This is the floor of a quadcopter's body: four arms are clamped under it and the electronics stand on it. Datum: body centre, y aft, in mm.
- Eight M3 arm screws from below at (±22.7, ±40.2) and (±10.2, ±32.0), and four M3 board screws on a 30.5 square. All need lasting threads here.
- M3 posts on top at (±20, −105), (±12, −41), (±12, 43.5) and (±12.5, 118.5), screwed from below. Arm roots overlap the middle four heads.
- Two upright plates, 2.5 thick, stand in it at x ±13.25, from y −120 to −110.
- M3 clearance on a 30.5 square round y 80, and on a 20 square at the centre.
- Stuck on top: a capacitor 12.5 wide, y 36 to 56; a receiver 18 × 11 at y 106.5.
- Each arm lifts with 27 N, 133 beyond the plate's edge.
- Low mass; 400 a year.

The plate must hold twelve threads that survive repeated repairs, and weigh little. Threads cut in thin aluminium would wear, so 4.2 mm holes take clinched steel nuts. I mill it from 7075-T6, 2.5 mm thick.

The outline is mostly about 44 mm wide and swells to 59 mm where the arms leave it, so that their lift is carried close to the edge. The four middle post holes are countersunk from below, because a raised head would stand on an arm root.

Windows open the floor at the centre and under the transmitter, but leave metal round every hole. Pockets in the underside leave a 0.8 mm skin, so the top stays closed there for the capacitor and receiver.

The slots for the upright plates are 2.7 mm wide with round ends, as a cutter leaves them, and long enough for square tabs. There is also a 10 mm hole at y −55.

The part in CadQuery (millimetres):

```python
"""Main plate."""

import math
import cadquery as cq

M3_CLEAR = 3.2
MOTOR_X, MOTOR_Y = 141, 117
CORNERS = [(1, -1), (-1, -1), (-1, 1), (1, 1)]
PIVOT_Y = -117
PLATE_T = 2.5
SKIN = 0.8
ARM_ANGLE = 33
ROOT_HOLES = (141, 156)
BAY_R = 2.1
LOBE = [(30, 46, 5), (28, 34, 4), (21, 22, 8)]
WAIST = [(x, -y, r) for x, y, r in LOBE] + LOBE[::-1]
MAIN_EDGE = [(7.5, -126.3, 3), (10, -128.3, 3), (19, -127.5, 9), (26, -118, 9), (25.8, -110, 3), (23.8, -106, 3), (23.8, -99, 4), (22, -95, 4), (22, -56, 6), *WAIST,
             (22, 56, 6), (22, 100, 6), (17, 108, 4), (19, 122, 4), (15, 129, 3)]
FLOOR_WINDOWS = [[(0, -25, 3), (6.5, -20, 3), (6.5, -6.5, 2), (15, -6.5, 3), (15, 6.5, 3), (6.5, 6.5, 2), (6.5, 20, 3), (0, 25, 3)],
                 [(11, 58, 3), (11, 68, 2), (17.5, 71, 2.5), (17.5, 89, 2.5), (11, 92, 2), (11, 100, 3)]]
FLOOR_BAYS = ([[(10, -124), (10, -107)], [(6.5, -47.5), (6.5, -39.5)], [(6.5, 39.5), (6.5, 46)], [(16, 48.5), (16, 56)], [(14, 102), (14, 113)], [(8.5, 115), (8.5, 127)]],
              [[(16.5, -124), (23.5, -118), (23.5, -110), (16.5, -110)], [(0.8, -105), (12, -105), (19, -98), (19, -63), (0.8, -63)], [(7, -61), (18, -61), (18, -51), (7, -49.5)]])
FLOOR_HOLE = 10
FLOOR_HOLE_Y = -55
NOSE_POST, FRONT_POST, REAR_POST, TAIL_POST = (20, -105), (12, -41), (12, 43.5), (12.5, 118.5)
STACK, SMALL_STACK = 30.5, 20  # standard board patterns
NUT_HOLE, SINK_D = 4.2, 6.9  # for M3 press nuts of the hardened grade (sheet to 90 HRB) and ISO 10642 heads
CHEEK_T = 2.5
CHEEK_GAP = 24
TAB_PLAY = 0.2
TAB_INSET = 0.4
LOW_TAB = (-3, 7)
VTX_Y = 80


def paired(places):
    return [(side * x, y) for x, y in places for side in (1, -1)]


def square(side, y=0):
    return paired([(side / 2, y - side / 2), (side / 2, y + side / 2)])


def on_arm(sx, sy, inward):
    """The point that lies so far in from a motor along its arm."""
    c, s = math.cos(math.radians(ARM_ANGLE)), math.sin(math.radians(ARM_ANGLE))
    return sx * (MOTOR_X - inward * c), sy * (MOTOR_Y - inward * s)


END_POSTS, MID_POSTS = paired([NOSE_POST, TAIL_POST]), paired([FRONT_POST, REAR_POST])
ROOT_SCREWS = [on_arm(sx, sy, inward) for sx, sy in CORNERS for inward in ROOT_HOLES]
PRESS_NUTS = ROOT_SCREWS + square(STACK)
CHEEK_X = (CHEEK_GAP + CHEEK_T) / 2


def outline(corners):
    """A closed polygon with each corner (x, y, r) rounded to its own radius."""
    points = [cq.Vector(x, y) for x, y, _ in corners]
    arcs = []
    for i, (_, _, r) in enumerate(corners):
        p = points[i]
        back = (points[i - 1] - p).normalized()
        ahead = (points[(i + 1) % len(points)] - p).normalized()
        half = back.getAngle(ahead) / 2
        reach = r / math.tan(half)
        middle = p + (back + ahead).normalized() * (r / math.sin(half) - r)
        arcs.append([(v.x, v.y) for v in (p + back * reach, middle, p + ahead * reach)])
    wire = cq.Workplane("XY").moveTo(*arcs[-1][2])
    for start, middle, end in arcs:
        wire = wire.lineTo(*start).threePointArc(middle, end)
    return wire.close()


def symmetric(half):
    return outline(half + [(-x, y, r) for x, y, r in half[::-1] if x])


def tab_slots(tab):
    width = CHEEK_T + TAB_PLAY
    return (
        cq.Workplane("XY")
        .pushPoints(paired([(CHEEK_X, PIVOT_Y + sum(tab) / 2)]))
        .slot2D(tab[1] - tab[0] - 2 * TAB_INSET + width, width, 90)
    )


def plate_bays(middle, pairs):
    return [symmetric([(x, y, BAY_R) for x, y in bay]) for bay in middle] + [outline([(side * x, y, BAY_R) for x, y in bay]) for bay in pairs for side in (1, -1)]


plate = symmetric(MAIN_EDGE).extrude(PLATE_T)
for window in FLOOR_WINDOWS:
    plate = plate.cut(symmetric(window).extrude(PLATE_T))
for bay in plate_bays(*FLOOR_BAYS):
    plate = plate.cut(bay.extrude(PLATE_T - SKIN))
plate = plate.cut(tab_slots(LOW_TAB).extrude(PLATE_T))

result = (
    plate
    .faces(">Z").workplane(origin=(0, 0, 0))
    .pushPoints([(0, FLOOR_HOLE_Y)]).hole(FLOOR_HOLE)
    .pushPoints(END_POSTS + square(SMALL_STACK) + square(STACK, VTX_Y)).hole(M3_CLEAR)
    .pushPoints(PRESS_NUTS).hole(NUT_HOLE)
    # the screw heads sink into the underside, where the local y axis is reversed
    .copyWorkplane(cq.Workplane(cq.Plane((0, 0, 0), (1, 0, 0), (0, 0, -1))))
    .pushPoints([(x, -y) for x, y in MID_POSTS]).cskHole(M3_CLEAR, SINK_D, 90)
)
```
